Please design the lowest front cover of a shop robot. It is also the bumper for things too low for the scanner to see, so it gets pushed back 10 mm against a pressure-sensitive strip and comes out again.

Heights are from the floor, depths from the wheel axle. The cover above starts at 112.5 mm height. Its outline, which yours continues, is 436 mm wide, bowed to a 1,000 mm radius, 236 mm ahead of the axle in the middle, with 48 mm corners. Side skirts begin 199.5 mm from the centre line and 50 mm up. The strip is 300 mm wide, 66.5 to 75.5 mm up. Inside, brackets are glued at ±5.6° and foam pads at ±4°, 88 to 108 mm up.

Ramped mats up to 10 mm high must pass underneath. The wheels can push with 300 N. Shoes and mop water will reach it. 300 a year.

A wide, shallow, curved skin at 300 a year suits a one-sided mould, so this is glass cloth and polyester resin with a 3 mm wall, laid up by hand behind a black gelcoat and trimmed afterwards. That is little more than one panel a working day. Sanded inside, it takes glue, which the brackets and the strip need, and mop water doesn't hurt it once the trimmed edges are sealed with resin.

The panel runs from 18 mm above the floor, clear of a 10 mm mat, up to 111.5 mm, which leaves a 1 mm seam under the cover above. Above 49 mm it stops 198.5 mm from the centre, 1 mm short of the skirts. Below that it wraps right round the corners. The skin leans in toward the floor, by 15 mm at its lower edge.

The corner returns end 180 mm ahead of the axle. The 48 mm corner would run parallel to the pull at about 173 mm, so stopping there keeps almost 9° of draft and the panel comes off its mould.

Spread over the strip, 300 N is 300 / (300 × 9) = 0.11 MPa, which the skin passes straight through.

A low chair foot is harder on it. It presses on one spot, about 40 mm below the strip, and its push spreads over some 80 mm of skin on the way up. That bends a plain 3 mm skin to 6 × 300 × 40 / (80 × 3²) = 100 MPa. Thermoformed ABS would be quicker to make, but it yields at about 40 MPa, so it would stand only about 120 N there, and a thicker wall would have to grow inward, into the strip's room. Glass cloth in polyester breaks in bending at about 200 MPa. The gelcoat takes about 0.5 mm of the wall and adds little strength, so the cloth behind it bends to 6 × 300 × 40 / (80 × 2.5²) = 144 MPa. It would break at about 1.4 times the wheels' full push. The model below has only the panel, without the strip.

The model, in CadQuery:

```python
"""Kick panel, laid up in glass cloth and polyester resin."""

import math
import cadquery as cq

BASE_W, BASE_FRONT, BASE_ARC, BASE_CORNER = 436, 236, 1000, 48
BASE_LEVELS = ((18, 15), (26, 9), (52, 4.5), (112, 0), (222, 0))  # height, and how far the skin lies in from the plan
KICK_TOP = 112
KICK_BACK = -180
SKIRT_X = 199
SKIRT_Z = 50
PANEL_T, PANEL_GAP = 3, 1


def base_plan(inset, z):
    """The front half of the plan, as a wire at height z."""
    half, r, corner = BASE_W / 2 - inset, BASE_ARC - inset, BASE_CORNER - inset
    arc_y = BASE_ARC - BASE_FRONT
    corner_x = BASE_W / 2 - BASE_CORNER
    turn = math.asin(corner_x / (BASE_ARC - BASE_CORNER))  # where the front arc meets the corner
    corner_y = arc_y - (BASE_ARC - BASE_CORNER) * math.cos(turn)
    middle = (turn + math.pi / 2) / 2
    front_x, front_y = r * math.sin(turn), arc_y - r * math.cos(turn)
    mid_x, mid_y = corner_x + corner * math.sin(middle), corner_y - corner * math.cos(middle)
    return (
        cq.Workplane("XY", origin=(0, 0, z))
        .moveTo(-half, 0)
        .lineTo(-half, corner_y)
        .threePointArc((-mid_x, mid_y), (-front_x, front_y))
        .threePointArc((0, inset - BASE_FRONT), (front_x, front_y))
        .threePointArc((mid_x, mid_y), (half, corner_y))
        .lineTo(half, 0)
        .close()
        .val()
    )


def base_solid(wall=0, past=0):
    levels = [(BASE_LEVELS[0][0] - past, BASE_LEVELS[0][1] + 0.75 * past), *BASE_LEVELS[1:-1], (BASE_LEVELS[-1][0] + past, 0)]
    # where the skin slopes in, the wall is wider across
    plans = [base_plan(inset + wall * across, z) for (z, inset), across in zip(levels, (1.3, 1.15, 1, 1, 1))]
    return cq.Workplane(obj=cq.Solid.makeLoft(plans, True))


def slab(x0, x1, y0, y1, z0, z1):
    return cq.Workplane("XY", origin=(x0, y0, z0)).box(x1 - x0, y1 - y0, z1 - z0, centered=False)


def base_panel(x0, x1, y0, y1, z0, z1):
    return base_solid(0, 5).intersect(slab(x0, x1, y0, y1, z0, z1)).cut(base_solid(PANEL_T, 5))


def kick_cuts(top=KICK_TOP):
    """Room for the skirts, seen from the front."""
    x0, x1 = SKIRT_X - PANEL_GAP / 2, SKIRT_X + 30
    z0, z1 = SKIRT_Z - PANEL_GAP, top + 20
    return (
        cq.Workplane("XZ")
        .pushPoints([(side * (x0 + x1) / 2, (z0 + z1) / 2) for side in (-1, 1)])
        .rect(x1 - x0, z1 - z0)
        .extrude(BASE_FRONT + 1)
        .edges("|Y")
        .fillet(8)
    )


blank = base_panel(-BASE_W, BASE_W, -BASE_FRONT - 1, KICK_BACK, BASE_LEVELS[0][0], KICK_TOP - PANEL_GAP / 2)
cuts = kick_cuts()

result = blank.cut(cuts)
```
